- Keeps the weapon motor's plug in place under a robot's cover, where it can be reached and parted once the cover is off.
- Plug pair: 30 mm wide, 10 mm high, 48 mm long, 27 g, lying lengthwise. Three 4 mm leads leave each end, 12.6 mm wide together.
- Datum: the frame rail's face and the plug's centre. The centre is 20.8 mm from the rail.
- The cover's underside is 5.5 mm above the centre.
- The rail is pocketed. At the plug's mid-length a land 10 mm wide remains, with an M4 thread 13.5 mm below the centre.
- A speed controller lies 46 mm below.
- Hits shake it with 926 m/s², or 25 N from the plug.
- Quantity: two a year.

The cover already closes the top, so an open tray is enough. It takes the plug with 0.3 mm of play on each side, in walls and floor of 2 mm. The plug can rise only 0.5 mm before it meets the cover, and it lifts out when the cover is off.

Each end wall has a gap of 13.2 mm for the three leads. What remains on both sides of the gap stops the plug from sliding lengthwise.

A block and a foot, both 10 mm wide, fit the land on the rail. The foot is 5 mm thick and reaches down to a single M4 screw. At 10 mm long, the screw has 5 mm of thread in the rail.

That foot is the weak spot. A downward jolt brings 25 N from the plug and 6 N from the tray's own 6.6 g. At 20.8 mm they put 0.65 N m into the foot. Beside the 4.5 mm screw hole its section is only 5.5 x 5 mm, which gives 28 MPa, and PA12 breaks near 45. A foot of 3 mm would come to 78 MPa and fail in a full hit, unless the leads carried much of the load. One of 4 mm would come to 44 MPa, with nothing to spare. If a test cracks the foot, it gets thicker. Printing makes such a change free.

CAD program (FreeCAD, mm):

```python
"""Plug holder. The weapon motor's plug lies in it, and the cover keeps it there; x runs from the rail."""

import FreeCAD as App
import Part
from FreeCAD import Vector

HALF_INCH = 12.7
CLEAR = {3: 3.4, 4: 4.5, 5: 5.5, 6: 6.6}
PRINT_PLAY = 0.3
CHANNEL = 28.5  # half the width of the weapon channel
RAIL_T = HALF_INCH
BAY_IN = CHANNEL + RAIL_T
WEAPON_ESC_AT = (62, 81)
MOTOR_PLUG = (30, 10, 48)
HOLDER_WALL = 2
HOLDER_FOOT = 5  # thick enough beside the screw hole for a full hit
HOLDER_SCREW = 13.5

reach, (w, h, length) = WEAPON_ESC_AT[0] - BAY_IN, (size + 2 * PRINT_PLAY for size in MOTOR_PLUG)
floor = -MOTOR_PLUG[1] / 2
bottom = floor - HOLDER_WALL
height = HOLDER_WALL + MOTOR_PLUG[1]
outer_w, outer_length = w + 2 * HOLDER_WALL, length + 2 * HOLDER_WALL

arm = Part.makeBox(reach, 10, height, Vector(0, -5, bottom))
tray = Part.makeBox(outer_w, outer_length, height, Vector(reach - outer_w / 2, -outer_length / 2, bottom))
tray = tray.makeFillet(2, [e for e in tray.Edges if e.BoundBox.ZLength > 1])
foot_height = HOLDER_SCREW + 5
foot = Part.makeBox(HOLDER_FOOT, 10, foot_height, Vector(0, -5, -foot_height))
holder = tray.multiFuse([arm, foot]).removeSplitter()

pocket = Part.makeBox(w, length, h, Vector(reach - w / 2, -length / 2, floor))
slot = Part.makeBox(13.2, 2 * length, h, Vector(reach - 13.2 / 2, -length, -2))
hole = Part.makeCylinder(CLEAR[4] / 2, HOLDER_FOOT + 2, Vector(-1, 0, -HOLDER_SCREW), Vector(1, 0, 0))
holder = holder.cut(pocket).cut(slot).cut(hole)

result = holder.removeSplitter()
Part.show(result)
```
